The toy's fixed arms are hollow and split into two halves on a flat plane. Please design the half that plugs into the finished one. We need 200,000 a year, since one part serves both arms.

Datum: the point where the arm leaves the torso's skin, on the split plane; x outward, z up. The other half has two round holes, 2.2 mm wide and at least 6.5 mm deep, at (9.3, −13) and (5.1, 4). The halves are cemented and must not shift while the cement sets.

The torso's wall is 2 mm thick. Its slot is tilted 9°, rising outward. On your side of the plane the slot is 3.6 mm deep; its height is 10.5 mm at the plane and 10.1 mm at the bottom. The torso closes round the root. A child may pull the hand, 20 mm below the datum, outward with 90 N, half of it on your part. Keep within x 20, z −28 to 23, and 15 mm from the plane.

The arm has to stay in the torso by shape alone, because the wall closes round it. I give the root a neck 10 mm high and 3.5 mm deep, which fills the slot, and behind it a flange 15 mm high, 5.5 mm deep and 2.2 mm thick. The flange reaches over 2 mm past the slot above and below. Pulled at the hand, the neck bends at 45 N × 20 mm / 58 mm³ = 15.5 MPa.

ABS suits this part: it moulds well in white and bonds to its twin with solvent cement. The skin is 1.5 mm thick and hollow toward the split, so the mould opens straight across that plane.

Two pegs, 2.0 mm thick and 2.8 mm long, enter the 2.2 mm holes and hold the halves in line while the cement sets. Their ends have a 0.25 mm chamfer to find the holes. Each stands on a slightly thicker post that runs back to the outer skin.

The part in CadQuery (millimetres):

```python
"""Arm peg half. The brief's datum lies at x = 43.1, y = 0, z = 92 here; the split plane is y = 0, and the pegs point to -y."""

import math
import cadquery as cq

DRAFT = 0.7  # degrees, on bosses, ribs and pockets
LEAN = 1.2  # degrees, of the skins at their parting line
ARM = [(67, 48.6, 48.6, 0, 2), (68, 46.1, 53, 5.6, 2), (70.6, 45.5, 56.4, 9.4, 2), (75, 45.4, 59.1, 12.1, 2), (81, 44.9, 60.3, 13, 2), (88, 44, 58.4, 12, 2), (97, 42.5, 53, 9.1, 2),
       (105, 41.2, 47.8, 6, 2), (110, 40.8, 44.4, 3.5, 2), (112, 42, 42, 0, 2)]
ARM_SKEW, ARM_WALL = 0.4, 1.5  # the arm is flat toward the torso
ARM_ROOT, ARM_TILT, ARM_NECK = (43.1, 92), 9, (10, 7)
ARM_PEGS, ARM_PEG_D, ARM_PEG_L = [(52.4, 79), (48.2, 96)], 2.2, 2.8
FORE = (0, -1, 0)


def spline(knots, values):
    """The natural cubic spline through the values, as a function of the knots' measure."""
    h = [b - a for a, b in zip(knots, knots[1:])]
    upper, right = [0], [0]
    for i in range(1, len(h)):
        pivot = 2 * (h[i - 1] + h[i]) - h[i - 1] * upper[-1]
        right.append((6 * ((values[i + 1] - values[i]) / h[i] - (values[i] - values[i - 1]) / h[i - 1]) - h[i - 1] * right[-1]) / pivot)
        upper.append(h[i] / pivot)
    bend = [0] * len(knots)
    for i in range(len(h) - 1, 0, -1):
        bend[i] = right[i] - upper[i] * bend[i + 1]

    def at(s):
        i = sum(knot <= s for knot in knots[1:-1])
        t = (s - knots[i]) / h[i]
        return (1 - t) * values[i] + t * values[i + 1] - h[i] ** 2 / 6 * t * (1 - t) * ((2 - t) * bend[i] + (1 + t) * bend[i + 1])
    return at


def laid(rows, wall, count):
    """The rows at even steps along their profile, each moved inward by wall and given its steepness."""
    over = lambda some: [(z, x1, x0, -b, n) for z, x0, x1, b, n in some]  # past a pole the profile runs on, mirrored
    before, after = over(rows[3:0:-1]), over(rows[-2:-5:-1])
    rows = before + rows + after
    knots = [0]
    for p, q in zip(rows, rows[1:]):
        knots.append(knots[-1] + math.hypot(q[0] - p[0], ((q[2] - q[1] - p[2] + p[1]) / 2 + q[3] - p[3]) / 2))
    curves = [spline(knots, column) for column in zip(*rows)]
    start, end, out = knots[len(before)] + 0.8, knots[-1 - len(after)] - 0.8, []
    for k in range(count):
        s = start + (end - start) * k / (count - 1)
        z, x0, x1, b, n = [f(s) for f in curves]
        dz, d0, d1, db, _ = [(f(s + 0.01) - f(s - 0.01)) / 0.02 for f in curves]
        flare = ((d1 - d0) / 2 + db) / 2
        lift = wall * flare / math.hypot(dz, flare)
        inward = lambda rate: (wall * math.hypot(dz, rate) - rate * lift) / dz
        row = (z + lift, x0 + inward(-d0), x1 - inward(d1), b - inward(db), n, min(math.hypot(1, flare / dz), 4))
        if row[2] - row[1] > 0.8 and row[3] > 0.4:
            out.append(row)
    return out


def section(z, x0, x1, depth, n, steep, past):
    """The front half of a level outline, which begins at y = past and leans in from there by the draft."""
    mid, half, steps = (x0 + x1) / 2, (x1 - x0) / 2, 16
    lean = min(math.tan(math.radians(LEAN)) * steep * depth, 0.3 * half)

    def point(t):
        c, s = math.cos(t), math.sin(t)
        c, s = (v / (abs(c) ** n + abs(s) ** n) ** (1 / n) for v in (c, s))
        return cq.Vector(mid + (half - lean * s) * (c + ARM_SKEW * (c * c - 1)), past - (depth + past) * s, z)

    points, pace = [point(math.pi * k / steps) for k in range(steps + 1)], math.pi / steps
    ways = [cq.Vector(-lean, -depth - past, 0) * pace, cq.Vector(-lean, depth + past, 0) * pace]
    curve = cq.Edge.makeSpline(points, tangents=ways, parameters=list(range(steps + 1)), scale=False)
    return cq.Wire.assembleEdges([curve, cq.Edge.makeLine(points[-1], points[0])])


def arm_body(wall=0.0, past=0.0):
    """The smooth solid through the rows, wall inside their skin."""
    return cq.Workplane(obj=cq.Solid.makeLoft([section(*row, past) for row in laid(ARM, wall, 26)]))


def boss(tip, way, d, long, draft=DRAFT):
    """A round post that grows from its tip toward its root."""
    return cq.Workplane(obj=cq.Solid.makeCone(d / 2, d / 2 + long * math.tan(math.radians(draft)), long, cq.Vector(*tip), cq.Vector(*way)))


def arm_frame():
    """Z points forward, X out of the torso at the arm's root."""
    tilt = math.radians(ARM_TILT)
    return cq.Plane(origin=(ARM_ROOT[0], 0, ARM_ROOT[1]), xDir=(math.cos(tilt), 0, math.sin(tilt)), normal=FORE)


def arm_half(boss_d):
    """The front half of the left arm, with its root and two posts."""
    neck = cq.Workplane(arm_frame()).center(-0.75, 0).rect(4.1, ARM_NECK[0]).extrude(ARM_NECK[1] / 2, taper=DRAFT)
    flange = cq.Workplane(arm_frame()).center(-3.45, 0).rect(2.2, ARM_NECK[0] + 5).extrude(ARM_NECK[1] / 2 + 2, taper=DRAFT)
    half = arm_body().union(neck).union(flange).cut(arm_body(ARM_WALL, 0.3))
    within = arm_body(0.8, 0.5)
    for x, z in ARM_PEGS:
        half = half.union(boss((x, 0, z), FORE, boss_d, 15).intersect(within))
    return half


# they locate the halves while the solvent cement sets
pegs = (
    cq.Workplane("XZ")
    .pushPoints(ARM_PEGS)
    .circle((ARM_PEG_D - 0.2) / 2)
    .extrude(ARM_PEG_L)
    .faces("<Y")
    .edges()
    .chamfer(0.25)
)

result = arm_half(ARM_PEG_D + 0.4).mirror("XZ").union(pegs)
```
